The front of a switch mechanism needs closing between two fuse poles 35 mm apart. Origin on the control shaft's axis, Z from the deck that the part sits on, X right, Y up, mm.
- Deck 97 high; two 2.9 tapping screws at Y +-42.5.
- Control shaft: flange 22 across, front at Z 10.2; in front of it a nose with a lug sweeps 18 across. Pulling the door puts 150 N forwards on the flange.
- Balls and springs, 8 across, lie in open channels 8 high, from Y +-11 to +-35.6; they must not jump out.
- A pointer, X -14.7 to -11.3 at its root and -14.4 to -11.6 from Z 14 on, swings on radius 38 about Z -17.5. It stands at Y -18 for OFF and Y 18 for ON, and must be readable.
- A leg of each fuse cover enters at Y 0 along each side: 2.8 x 12, with a toe 5.7 x 6.
- Two hooks, at the pointer's X and its mirror image, swing on radius 31 about the same axis, between Y -26 and 20.
- Rims 1.5 high on the deck, out to X +-15.3 from Y +-30 to +-39, set the part sideways. Two screw heads, 5.5 across and 2.4 high, lie on the deck at (12.5, 43.5) and (-12.5, -43.5).
- Room for two labels 7 high.
- 20,000 a year.

The lid is a box 16 mm deep with 2 mm walls, moulded in flame-retardant polycarbonate, which is tough enough for a part that people touch and lean on.

Its main duty is to hold the control shaft in. A ring under the top ends at Z 10.5, 0.3 mm in front of the flange, and takes the 150 N when the door is pulled; each screw then sees at least 75 N. At Y 0 the hole and the notches leave only two strips, 1.7 mm wide, and 75 N at 31.5 mm from each screw bends them with 2360 N mm. The top and the ring alone would make them 5 mm deep: about 165 MPa, where polycarbonate yields at about 60. So two ribs stand on the front, X +-9.4 to +-11.2, from Y -26 to 26 and up to Z 22. They make the strips 11.5 mm deep, which brings this down to about 32 MPa, and run on past the ends of the pointer's slot. They clear the lug and the pointer by 0.4 mm and the covers' toes by 0.6 mm. The screws sit in deep wells with their heads 2 mm above the deck, so short ones do. Two ribs end just over the channels and keep the balls and springs down.

The nose turns in a hole that narrows with the draft to 18.6 mm at the front. Each side has a notch for the cover's leg, deeper in the middle for its toe. The leg's notch widens towards the deck, so that the core that forms it pulls free.

The pointer shows in a slot 3.6 x 43.7 mm, with a sunk ring beside it at OFF and a bar at ON. The rib between the pointer and these marks is 6 mm high: from straight ahead it hides neither, but from more than about 28 degrees to the right it hides the pointer. Two sunk fields take the labels.

The model, in CadQuery:

```python
"""Lid. The deck, Z 0 in the brief, lies at Z 48 here."""

import math
import cadquery as cq

DRAFT = 0.6
WALL = 2
PLAY = 0.2
HALF = 17.5                     # half the width of a module
INNER = HALF - WALL
FRAME_Y = 48.5
DECK = 48
LID_TOP = 64
LABEL_Y = 32
LEG_W, LEG_T, TOE_W, TOE_REACH = 12, 2.8, 6, 5.7  # the cover's locking leg
HOOK_SIDES = (11.3, 14.7)
ANCHOR = 42
LID_SCREWS = [(0, 42.5), (0, -42.5)]
DETENT_R = 11
DETENT_BALL = 8
DETENT_END = 35.6
CAM_TOP = 56.4
CAM_FLANGE = 1.8
SET_LUG = 9
RIB_SIDES, RIB_END, RIB_TOP = (9.4, 11.2), 26, 70  # the ribs on the front


def level(z):
    return cq.Workplane("XY", origin=(0, 0, z))


def outline(points, z):
    """Draws a closed wire through corners (x, y, radius)."""
    corners = [cq.Vector(x, y, z) for x, y, _ in points]
    arcs = []
    for i, (_, _, r) in enumerate(points):
        p = corners[i]
        a = (corners[i - 1] - p).normalized() * r
        b = (corners[(i + 1) % len(corners)] - p).normalized() * r
        arcs.append(cq.Edge.makeThreePointArc(p + a, p + (a + b) * (1 - math.sqrt(0.5)), p + b))
    edges = []
    for i, arc in enumerate(arcs):
        edges += [cq.Edge.makeLine(arcs[i - 1].endPoint(), arc.startPoint()), arc]
    return cq.Wire.assembleEdges(edges)


def drafted_discs(z, points, radius, amount, angle=DRAFT):
    """Round posts that narrow away from the plane at z."""
    end = radius - abs(amount) * math.tan(math.radians(angle))
    post = cq.Solid.makeCone(radius, end, abs(amount), cq.Vector(0, 0, 0), cq.Vector(0, 0, math.copysign(1, amount)))
    return level(z).pushPoints(points).eachpoint(post)


def lid_body():
    height = LID_TOP - DECK
    body = (
        level(DECK)
        .rect(2 * HALF - 0.2, 2 * FRAME_Y - 0.2)
        .extrude(height, taper=DRAFT)
        .faces(">Z").edges("<Y or >Y").fillet(2)
    )
    # dial round the shaft
    body = body.cut(level(LID_TOP).circle(12).extrude(-0.5))
    # label fields
    body = body.cut(level(LID_TOP).rarray(1, 2 * LABEL_Y, 1, 2).rect(2 * HALF, 7.2).extrude(-0.4))
    # the pointer's marks: a ring at OFF, a bar at ON
    body = body.cut(level(LID_TOP).center(-6, -18).circle(3).circle(1.8).extrude(-0.4))
    body = body.cut(level(LID_TOP).center(-6, 18).rect(1.2, 6).extrude(-0.4))
    # wells for its screws
    return body.cut(drafted_discs(DECK + WALL, LID_SCREWS, 2.9, height, -DRAFT))


def cavity(under):
    """The room under the lid, with its upper edges rounded."""
    wires = []
    for z in (DECK, under):
        inset = (z - DECK) * math.tan(math.radians(DRAFT))
        x, y, side = 4.4 + inset, FRAME_Y - WALL - inset, INNER - inset
        r1, r2, r3 = 1 - inset, 0.8 - inset, 4.3 + inset
        half = [(side, y, r1), (x, y, r2), (x, ANCHOR - x, r3), (-x, ANCHOR - x, r3), (-x, y, r2), (-side, y, r1)]
        wires.append(outline([*half, *((-u, -v, r) for u, v, r in half)], z))
    room = cq.Workplane(obj=cq.Solid.makeLoft(wires, True))
    return room.faces(">Z").edges().fillet(0.6)


def make_lid():
    under = LID_TOP - WALL
    height = LID_TOP - DECK
    lid = lid_body().cut(cavity(under))

    # ribs over the detents
    rib_start = DETENT_R + 1.5
    lid = lid.union(
        level(under)
        .rarray(1, rib_start + DETENT_END, 1, 2)
        .rect(1.4, DETENT_END - rib_start)
        .extrude(DECK + DETENT_BALL + 0.3 - under, taper=DRAFT)
    )
    # ring that holds the control shaft down
    lid = lid.union(drafted_discs(under, [(0, 0)], DETENT_R, CAM_TOP + CAM_FLANGE + 0.3 - under))

    # ribs that stiffen the front between the hole and the notches, rooted below the dial's floor
    lid = lid.union(
        level(LID_TOP - 1)
        .rarray(sum(RIB_SIDES), 1, 2, 1)
        .rect(RIB_SIDES[1] - RIB_SIDES[0], 2 * RIB_END)
        .extrude(RIB_TOP - LID_TOP + 1, taper=DRAFT)
    )

    # ways in for the covers' legs
    lid = lid.cut(
        level(DECK).rarray(2 * HALF, 1, 2, 1).rect(2 * LEG_T + 1.6, LEG_W + 1.6).extrude(height, taper=3)
    )
    # and for their toes; the pointer's slot
    lid = lid.cut(
        level(DECK).rarray(2 * HALF, 1, 2, 1).rect(2 * TOE_REACH + 1, TOE_W + 1).extrude(height, taper=DRAFT)
    )
    x0, x1 = -HOOK_SIDES[1] - 0.3, PLAY - HOOK_SIDES[0]
    lid = lid.cut(level(DECK).center((x0 + x1) / 2, 0).rect(x1 - x0, 44).extrude(height, taper=DRAFT))

    lid = lid.cut(drafted_discs(DECK, [(0, 0)], SET_LUG + 0.45, height))
    return lid.cut(drafted_discs(DECK, LID_SCREWS, 1.65, height))


result = make_lid()
```
